- Side panel of a storage cabinet that carries a fume hood. It fills the space between the front and rear posts and is seen from outside.
- Datum: the front post's rear face (y, rearward), the cabinet's lower edge (z), the cabinet's centre plane (x).
- Posts: 800 high. Their facing walls stand at y 0 and y 420 and reach from x 600 in to x 580. The outside is to be flush at x 600.
- Floor: its edge, 20 high, ends at x 598.8, between z 60 and z 80. It runs from y 2 to y 418; beyond that the floor is notched in to x 579.5.
- Hood: its side wall, with a base 98 wide, stands on top at z 800.
- Load: at most half of the product's 1,460 N plus all 1,000 N of apparatus, 1,730 N downward.
- Wiped with detergent, thinned bleach or 70% ethanol.
- There is no money for press dies. Two per cabinet, 1,200 a year.

This panel closes a 420 x 800 mm gap and must not buckle under the hood. A shallow tray of 1.2 mm DC01, laser cut and folded, is enough.

- **Load:** if the panel alone bore the 1,730 N, the stress would be 1730 / (420 x 1.2) = 3.4 MPa. A flat sheet of this width, held along its edges, buckles near 4 x 190,000 x (1.2/420)² = 6 MPa.
- **Flanges:** 20 mm on all four edges, turned inward. They hold the edges straight, which that sum relies on.
- **Front and rear:** the flanges lie face to face with the posts' 20 mm walls, so they can be spot welded from inside and the outside stays flush.
- **Top:** the flange gives the hood wall a face to stand on instead of a 1.2 mm edge.
- **Floor:** its edge meets the flat inner face, for welding.

The panel has no holes and is symmetrical, so one piece fits left and right. It is powder coated after welding.

CAD program (OpenSCAD, mm):

```openscad
// Cabinet side, lying on its outside face and centred on the origin:
// x runs along the cabinet's depth, y up and z inward.
// The brief's y 0 is at SEAM_F and its z 0 at FOOT.

$fn = 96;

T = 1.2;  // all steel panels; every bend has an inside radius of one thickness
FOOT = 10;
BASE = 810;
SEAM_F = 122;
SEAM_R = 542;
STILE = 20;
CAB_H = BASE - FOOT;

// Section of a folded edge; the bend starts at x = 0 and the sheet lies on y = 0.
module fold(height, t) {
    step = 360 / $fn;
    polygon(concat(
        [[-t, 0]],
        [for (a = [-90 : step : 0]) [2 * t * cos(a), 2 * t + 2 * t * sin(a)]],
        [[2 * t, height], [t, height]],
        [for (a = [0 : -step : -90]) [t * cos(a), 2 * t + t * sin(a)]],
        [[-t, t]]
    ));
}

// A sheet on z = 0, to outside sizes, whose four edges are folded up to height.
module pan(length, width, height, t = T) {
    flat = [length - 4 * t, width - 4 * t];

    translate([-flat[0] / 2, -flat[1] / 2, 0])
        cube([flat[0], flat[1], t]);

    for (i = [0 : 3])
        rotate([0, 0, 90 * i])
            translate([flat[i % 2] / 2, 0, 0])
                rotate([90, 0, 0])
                    linear_extrude(height = flat[(i + 1) % 2], center = true)
                        fold(height, t);
}

pan(SEAM_R - SEAM_F, CAB_H, STILE);
```
